The cook sets a hot food cabinet at a strip above its doors. Heights are from the kitchen floor, depths from the cabinet's front plane, widths from its centreline.

- Fits between side panels 636 mm apart, under a top cover at height 1,869 that is screwed down with one M4 screw at depth 14 on the centreline.
- Tapped M4 holes behind it: 307 mm either side, heights 1,772 and 1,843.
- Carries a rocker switch (cut-out 22.2 x 30.2 mm), a thermometer (52 mm hole, 62 mm bezel), a lamp (12 mm hole) and two controllers. These have an M10 bush, a 3 mm lug 12.5 mm beside it, and a body 66 mm wide.
- Each controller's 42 mm knob needs a mark to read against.
- The upper door's top edge is at height 1,708, from depth -10 to -43. Water running down the strip must not enter the gap behind it.
- 2,000 a year.

Everything sits in one row at height 1,800, so the cook reads it from left to right: switch, air knob, thermometer, water knob, lamp. The knobs stand 90 mm either side of the thermometer. Behind the panel that leaves 31 mm between each controller's body and the dial's barrel.

The material is 0.91 mm stainless 304, 635 mm wide. The turret punch makes the different holes, including a 3.3 mm hole beside each bush; the lug in it keeps the controller from turning with its knob. It also marks an index line above each knob.

The top edge folds back 25 mm and has one drawn, tapped collar for the cover's screw.

The lower edge turns out and down at 45° and ends 15 mm in front of the cabinet's front plane. The door's inner face is only 10 mm in front, so drips fall beyond the gap.

The part in CadQuery (millimetres):

```python
"""Control panel."""

import math

import cadquery as cq

SKIN = 0.91
CLEAR = 4.8
GLAND_HOLE = 10.3
COLLAR = 1
W, H = 700, 1870
TOP = H - SKIN
JAMB = 32
FLANGE = 25
DOOR_W = W - 2 * JAMB
PANEL_Z, PANEL_FOOT, LIP, PANEL_SCREW_X, PANEL_SCREW_ZS = 1800, 1740, 16, 307, (1772, 1843)
SWITCH_X = -208
DIAL_X = -30
KNOB_SPREAD = 90
LAMP_X = 122
SWITCH_CUT = (22.2, 30.2)
DIAL_HOLE = 52
LAMP_HOLE = 12
KNOB_XS = (DIAL_X - KNOB_SPREAD, DIAL_X + KNOB_SPREAD)
KNOB_SKIRT = 42
INDEX = (5, 1)
LUG = 12.5
LUG_D = 3

PANEL_SCREWS = [(s * PANEL_SCREW_X, z) for s in (-1, 1) for z in PANEL_SCREW_ZS]
PANEL_COLLARS = [(0, 14)]
KNOBS = [(x, PANEL_Z) for x in KNOB_XS]
INDEXES = [(x, PANEL_Z + KNOB_SKIRT / 2 + 4) for x in KNOB_XS]

# bent sheet: top flange, front and sloping lip
slant = SKIN / math.sqrt(2)
back_foot = PANEL_FOOT - SKIN * math.tan(math.radians(22.5))
panel = (
    cq.Workplane("YZ", origin=(-(DOOR_W - 1) / 2, 0, 0))
    .polyline([
        (FLANGE + 1, TOP),
        (SKIN, TOP),
        (SKIN, PANEL_FOOT),
        (SKIN - LIP, PANEL_FOOT - LIP),
        (SKIN - LIP + slant, PANEL_FOOT - LIP - slant),
        (2 * SKIN, back_foot),
        (2 * SKIN, TOP - SKIN),
        (FLANGE + 1, TOP - SKIN),
    ])
    .close()
    .extrude(DOOR_W - 1)
)
for y, z, r in (
    (SKIN, TOP, 2 * SKIN),
    (2 * SKIN, TOP - SKIN, SKIN),
    (SKIN, PANEL_FOOT, SKIN),
    (2 * SKIN, back_foot, 2 * SKIN),
):
    panel = panel.edges("|X").edges(cq.selectors.NearestToPointSelector((0, y, z))).fillet(r)

# openings in the front
front = cq.Workplane("XZ", origin=(0, SKIN, 0))
panel = panel.copyWorkplane(front).pushPoints([(SWITCH_X, PANEL_Z)]).rect(*SWITCH_CUT).cutBlind(-3)
for places, d in (
    (PANEL_SCREWS, CLEAR),
    ([(DIAL_X, PANEL_Z)], DIAL_HOLE),
    ([(LAMP_X, PANEL_Z)], LAMP_HOLE),
    (KNOBS, GLAND_HOLE),
    ([(x + LUG, z) for x, z in KNOBS], LUG_D + 0.3),
):
    panel = panel.copyWorkplane(front).pushPoints(places).circle(d / 2).cutBlind(-3)

# Drawn holes, tapped M4, lengthen the thread that a sheet gives.
collars = (
    cq.Workplane("XY", origin=(0, 0, TOP - SKIN))
    .pushPoints(PANEL_COLLARS)
    .circle((4 + SKIN) / 2)
    .extrude(-COLLAR)
)
panel = (
    panel.union(collars)
    .copyWorkplane(cq.Workplane("XY", origin=(0, 0, TOP)))
    .pushPoints(PANEL_COLLARS)
    .circle(4 / 2)
    .cutBlind(-(SKIN + 2 * COLLAR))
)

# index lines
panel = panel.copyWorkplane(front).pushPoints(INDEXES).rect(INDEX[1], INDEX[0]).cutBlind(-0.2)

result = panel
```
